- 16,000 a year, four in each sorting robot.
- The pad is the resting place of a tipping scoop, which comes down on it many times an hour.
- Below: a plastic cover 2.5 mm thick with a 7 mm hole, in the middle of a lozenge-shaped recess 33 × 16.7 mm and 1 mm deep. A boss on the cover's underside keeps the wall round the hole 2.5 mm thick below the recess. At least 5 mm is free under the boss.
- Above: the scoop's foot, a flat ring of 14 mm outside and 9 mm inside diameter with a 1.6 mm web across it. It must rest 14 mm above the cover's top face.
- Load: up to 60 N straight down.
- Must go in from above by hand and be replaceable with the cover in place. Indoors, with some grease from food.

Grease and repeated landings point to nitrile rubber, compression moulded in one piece with its own fastening.

The body is 14 mm across, like the foot, and 14 mm high. About 74 mm² of the foot bears on it, so 60 N gives 0.8 MPa. A dimple 6 mm across and 2 mm deep lies inside the foot's ring.

A 1 mm thick lozenge foot fills the recess. Below it a 7 mm stem passes the 2.5 mm wall and ends in an 8.4 mm barb, which tapers to 6 mm to find the hole. A blind bore of 3.6 mm runs up through the stem, so the barb can fold inward as it is pushed through. The barb ends 3.5 mm under the wall, within the free room.

The part in CadQuery (millimetres):

```python
"""Rest pad."""

import cadquery as cq

WALL = 2.5
PAD_D = 14
PAD_H = 14
PAD_FOOT_L = 36
PAD_FOOT_T = 1
PAD_DIMPLE_D = 6
PAD_DIMPLE = 2
PAD_STEM_D, PAD_BARB_D = 7, 8.4


def cone(low_z, high_z, low_d, high_d):
    """A drafted cored hole along z."""
    return cq.Workplane(obj=cq.Solid.makeCone(low_d / 2, high_d / 2, high_z - low_z, pnt=cq.Vector(0, 0, low_z)))


def pad_foot():
    """The rest pad's lozenge."""
    half_w, half_l = PAD_D / 2 + 2, PAD_FOOT_L / 2
    return (
        cq.Workplane("XY")
        .polyline([(half_w, 0), (0, half_l), (-half_w, 0), (0, -half_l)])
        .close()
        .extrude(-PAD_FOOT_T)
        .edges(">X or <X")
        .fillet(PAD_D / 2)
        .edges(">Y or <Y")
        .fillet(1.5)
    )


neck = -PAD_FOOT_T - WALL
piece = (
    cq.Workplane("XZ")
    .polyline([
        (0, PAD_H), (PAD_D / 2, PAD_H), (PAD_D / 2, -PAD_FOOT_T), (PAD_STEM_D / 2, -PAD_FOOT_T),
        (PAD_STEM_D / 2, neck), (PAD_BARB_D / 2, neck), (PAD_BARB_D / 2, neck - 0.5),
        (PAD_STEM_D / 2 - 0.5, neck - 3.5), (0, neck - 3.5),
    ])
    .close()
    .revolve(360, (0, 0, 0), (0, 1, 0))
    .faces(">Z")
    .edges()
    .fillet(0.5)
)

result = (
    piece
    .union(pad_foot())
    .cut(cone(PAD_H - PAD_DIMPLE, PAD_H, PAD_DIMPLE_D - 1, PAD_DIMPLE_D))
    .cut(cone(neck - 3.5, PAD_H - 5, 3.6, 3))
)
```
